For a servo rotor that turns at 3,800 rpm, provide the material that the balancing machine can drill away, at each end of the magnets.

- It sits on a 40 mm js5 steel shaft, against the end of a steel magnet carrier 57 mm across. The magnets lie round the carrier and end 0.1 mm short of its end.
- Two pips on the carrier's end, 4 mm wide and 1.2 mm high, stand at 24.25 mm radius.
- The rotor passes through a 67 mm stator bore during assembly.
- At the front, the shaft's collar, 45 mm across, begins 6.5 mm from the carrier.
- At least 180 g mm must be removable at each end.
- It must not short-circuit the magnets' field, and must still grip the shaft at 120 °C.
- 6,000 a year.

Steel here would bridge the magnets' ends, and aluminium would give little mass to drill. Brass is non-magnetic, dense and quick to turn from tube.

The ring is 64 mm across, so it passes the stator bore with 1.5 mm a side, and 6.5 mm thick to fill the space up to the collar. A 7 mm hole, 4.5 mm deep, removes about 1.5 g at 27 mm radius, some 40 g mm; six of them, 17° apart, take out about 209 g mm. The drill must be flat-ended and stop at that depth, for the carrier and the magnets lie right behind the ring, and the carrier's pips begin 5.3 mm below the drilled face. That leaves 0.5 mm of brass over the recess, which also keeps chips out of it. At this radius it passes the collar with 1 mm to spare.

Brass expands more than the shaft, by about 0.036 mm on this diameter at 120 °C. The bore is therefore 0.07 mm under the seat, and half of the fit survives.

A recess, 54 mm across and 1.5 mm deep, faces the carrier and clears its pips. The same ring then fits either end, whether pips are there or not.

CAD program (build123d, mm):

```python
"""Balance ring. Drilled as each rotor needs it, with a half key in the shaft end: six flat-ended holes of 7, 4.5 deep, take out 209 g mm. The recess faces the magnet carrier and clears its pips; z = 0 is the face away from the carrier."""

import math
from build123d import *

LEAD_IN = 0.5
BALANCE_D, BALANCE_T, BALANCE_SHRINK = 64, 6.5, 0.07  # half of the fit is left at 120 C
BALANCE_RECESS_D, BALANCE_RECESS = 54, 1.5
CORE_D = 40
ON_FLOOR = (Align.CENTER, Align.CENTER, Align.MIN)
HANGING = (Align.CENTER, Align.CENTER, Align.MAX)


def profile(corners, plane=Plane.XY):
    """A face through corners (x, y) or (x, y, radius)."""
    points, runs = [Vector(c[0], c[1]) for c in corners], []
    for k, here in enumerate(points):
        radius = corners[k][2] if len(corners[k]) > 2 else 0
        back, on = (points[k - 1] - here).normalized(), (points[(k + 1) % len(points)] - here).normalized()
        half = math.radians(back.get_angle(on)) / 2
        reach, sag = radius / math.tan(half), radius / math.sin(half) - radius
        runs.append([here + back * reach, here + (back + on).normalized() * sag, here + on * reach] if radius else [here])
    edges = []
    for run, following in zip(runs, runs[1:] + runs[:1]):
        edges += [Edge.make_three_point_arc(*run)] if len(run) > 1 else []
        edges.append(Edge.make_line(run[-1], following[0]))
    return plane * Face(Wire(edges))


def section(corners):
    """A half section (radius, z) to revolve about z."""
    return profile(corners, Plane.XZ)


def chamfered_bore(diameter, length):
    r = diameter / 2
    return section([(0, 0), (r + LEAD_IN, 0), (r, LEAD_IN), (r, length - LEAD_IN), (r + LEAD_IN, length), (0, length)])


with BuildPart() as ring:
    Cylinder(BALANCE_D / 2, BALANCE_T, align=ON_FLOOR)
    chamfer(ring.edges().filter_by(GeomType.CIRCLE), LEAD_IN)
    revolve(chamfered_bore(CORE_D - BALANCE_SHRINK, BALANCE_T - BALANCE_RECESS), Axis.Z, mode=Mode.SUBTRACT)
    with Locations((0, 0, BALANCE_T)):
        Cylinder(BALANCE_RECESS_D / 2, BALANCE_RECESS, align=HANGING, mode=Mode.SUBTRACT)

result = ring.part
```
